- Carries the driven pivot of a tilting rotor ring; 240 a year.
- Datum: the block's face toward the ring, on the tilt axis; z away from the ring.
- Pivot: 12 mm shaft; its flange turns 2 mm ahead of the face.
- Ball bearing 12 x 21 x 5, from z 0 to 5
- Plain bush for the same shaft: 14 mm outside, 9 long, including a flange 20 x 1 that faces the crank. The crank starts at z 18.5 and needs 0.2 mm of play. One block in four, which holds an undriven pivot, has no bush.
- Support: a flat seat 4 mm from the axis, with M3 threads 17 mm to each side at z 14.15; a 25.4 mm hole in the wall ahead of it, which runs on through the seat; the seat is also relieved beside the hole, and bears only from 13.5 mm outward on each side of the axis
- Load: up to 590 N from a pushrod at z 30.5, square to the axis
- Dust and drizzle

The pushrod pulls far outside the block, so bearing and bush have to work as a pair. Their middles are 10.8 mm apart and the rod is 17.2 mm beyond the bush. At 590 N the bearing sees 940 N and the bush 1,530 N, or 16 MPa on its 12 x 8 mm.

That only works if both seats are truly in line. I mill the block from 6061 and bore both in one set-up, from the ring's side. A 21 mm press seat, 5 deep, ends on a shoulder with an 18 mm bore; the 14 mm bush seat follows from z 9.3 to 17.3.

Outside, a 25 mm nose, 11 long, passes through the wall. Behind it a bar 42 x 8 forms two lugs with 3.4 mm screw holes, filleted into a 20 mm boss that backs the bush's flange. The total length of 17.3 mm leaves the crank its 0.2 mm of play.

The part in CadQuery (millimetres):

```python
"""Bearing block."""

import cadquery as cq

BAY_R = 113
TILT_BEARING = (12, 21, 5)
BEARING_X = BAY_R
SEAT_PRESS = 0.015
BLOCK_D, BLOCK_NOSE, BLOCK_BAR, BLOCK_SCREWS = 25, 11, (42, 8), 34
THRUST_BUSH, THRUST_FLANGE = (12, 14, 9), (20, 1)  # flanged plain bush: it carries the driven pivot beside its crank, and the crank's thrust
CRANK_X = 131.5
END_PLAY = 0.2
BLOCK_LUG = CRANK_X - END_PLAY - THRUST_FLANGE[1] - BEARING_X - BLOCK_NOSE

CLEAR_M3 = 3.4
BLOCK_SHOULDER_D, BLOCK_BOSS_D, LEAD_IN = 18, THRUST_FLANGE[0], 0.4
BLOCK_SHOULDER_END = BLOCK_NOSE + BLOCK_LUG - (THRUST_BUSH[2] - THRUST_FLANGE[1])  # where the bush's seat begins


def block_lug(boss=BLOCK_BOSS_D):
    plane = cq.Workplane("XY", origin=(0, 0, BLOCK_NOSE))
    bar = plane.rect(*BLOCK_BAR).extrude(BLOCK_LUG).edges("|Z").fillet(1)
    return (
        plane.circle(boss / 2)
        .extrude(BLOCK_LUG)
        .union(bar)
        .edges("|Z")
        .filter(lambda edge: abs(edge.Center().x) < boss / 2)
        .fillet(2.2)
    )


_, seat, width = TILT_BEARING
seat_r = (seat - SEAT_PRESS) / 2  # N7 for a 6801
bush_r = THRUST_BUSH[1] / 2  # H7 for the bush
top = BLOCK_NOSE + BLOCK_LUG

bore = (
    cq.Workplane("XZ")
    .polyline([
        (0, 0),
        (seat_r + LEAD_IN, 0),
        (seat_r, LEAD_IN),
        (seat_r, width),
        (BLOCK_SHOULDER_D / 2, width),
        (BLOCK_SHOULDER_D / 2, BLOCK_SHOULDER_END),
        (bush_r, BLOCK_SHOULDER_END),
        (bush_r, top - LEAD_IN),
        (bush_r + LEAD_IN, top),
        (0, top),
    ])
    .close()
    .revolve(360, (0, 0, 0), (0, 1, 0))
)

screws = (
    cq.Workplane("XZ", origin=(0, 0, BLOCK_NOSE + BLOCK_LUG / 2))
    .pushPoints([(-BLOCK_SCREWS / 2, 0), (BLOCK_SCREWS / 2, 0)])
    .circle(CLEAR_M3 / 2)
    .extrude(BLOCK_D, both=True)
)

result = (
    cq.Workplane("XY")
    .circle(BLOCK_D / 2)
    .extrude(BLOCK_NOSE)
    .union(block_lug())
    .cut(bore)
    .cut(screws)
)
```
